A control board on a spraying drone's tank sits in an open HDPE box, 156 x 78 mm with 6 mm corners, which needs closing against spray. The same closure carries a flowmeter, 200 x 30 x 28 mm and 210 g, on its outside. The leads, the meter's too, pass through a notch in each end of the box, 16 mm wide and 12 mm deep from the rim; the board is lacquered. Measured from the box's centre, the box has posts for 2.9 mm screws at (±72, ±33), and the meter has M3 threads at (±30, 0); flight loads it to 1.8 g, and it must not sag by more than 1 mm. Yearly need: 40,000.

The meter makes this more than a dust cover. At 1.8 g it weighs 3.7 N in the middle of a 144 mm span.

A plain plate 2.5 mm thick is enough if the plastic is stiff. In PA6-GF30, at about 6 GPa when moist, it sags roughly 0.4 mm. In the box's own HDPE, at about 0.9 GPa, the same plate would sag about 2.5 mm. The lid is screwed on, so it needn't be weldable. It lies on the rim without a gasket and leaves the notches open round the leads, so as drawn it doesn't close the box against spray: it sheds what strikes its face, but drops, mist or a jet of water can get in at the notches and under the edge, and against these the board has only its lacquer. To meet the need, butyl putty must be packed round the leads in both notches and laid as a thin bead on the rim before the lid is screwed down. Even then, a jet of water should be kept off it.

The outline follows the box, and the edges lean 5° so that the plate drops out of the mould. Six 3.4 mm holes are moulded in: four for the box's screws and two through which the meter is fastened from inside. The meter can thus be fitted on the bench, before the lid closes the box.

The gate is on the inside face, where its mark disturbs neither the meter nor the rim.

The model, in CadQuery:

```python
"""Spray lid."""

import cadquery as cq

WALL = 2.5  # mouldings
SPRAY_BOX = (156, 78)
SPRAY_LID_SCREWS = (144, 66)
METER_SCREW = 30

w, h = SPRAY_BOX
lid = (
    cq.Workplane("XY")
    .placeSketch(cq.Sketch().rect(w, h).vertices().fillet(6))
    .extrude(WALL, taper=5)
    .faces(">Z")
    .workplane(origin=(0, 0, 0))
    .rarray(*SPRAY_LID_SCREWS, 2, 2)
    .hole(3.4)
    .pushPoints([(METER_SCREW, 0), (-METER_SCREW, 0)])
    .hole(3.4)
)

result = lid
```
